Between a piston and its rod we need a plate that keeps a ring magnet in place and also takes the end-of-stroke blow.

Its back bears on the piston's 12.8 mm spigot and covers the magnet, 19 mm outside and 13 inside. Its front, 2 mm further on, is clamped by the rod's shoulder, 11.93 mm across; the rod's 8.98 mm pilot passes through. All this moves in a 20 mm bore. At full stroke the plate strikes the bore's aluminium floor at up to 100 mm/s. That floor is flat from 14.1 mm diameter outward, but is only 2 mm thick over a seal groove that reaches 16 mm diameter. Return air comes from behind the plate and must get past it to the floor side. Magnetic switches read the magnet from outside. Yearly need: 6,000.

The blow should reach the solid part of the floor, outside the 16 mm groove. I therefore give the front a raised pad 17.5 mm across. It lands on π/4 x (17.5² − 14.1²) = 84 mm², of which 39 mm² lies beyond the groove.

The pad stands 0.5 mm above a disc 19 mm across. The disc covers the magnet fully and leaves 0.5 mm all round in the bore. Return air passes through that gap and into the step around the pad, where it starts to push the piston back.

The 9.1 mm hole clears the pilot, and its front edge is chamfered to clear the corner at the rod's shoulder. Brass C360 does not disturb the magnet's field. The plate is turned from bar, and its back is faced in a second chucking so that both clamped faces are clean.

CAD program (CadQuery, mm):

```python
"""Magnet cap."""

import cadquery as cq

EDGE = 0.3
CAP_D, CAP_BORE, CAP_T = 19, 9.1, 2
CAP_PAD_D, CAP_PAD_T = 17.5, 0.5  # the front stop; it reaches past the rod seal's groove onto solid metal

cap = (
    cq.Workplane("XY")
    .circle(CAP_D / 2)
    .extrude(CAP_T - CAP_PAD_T)
    .faces(">Z")
    .workplane()
    .circle(CAP_PAD_D / 2)
    .extrude(CAP_PAD_T)  # the stop face; air gets in round it
    .faces(">Z")
    .workplane()
    .cskHole(CAP_BORE, CAP_BORE + 2 * EDGE, 90)
)

result = cap
```
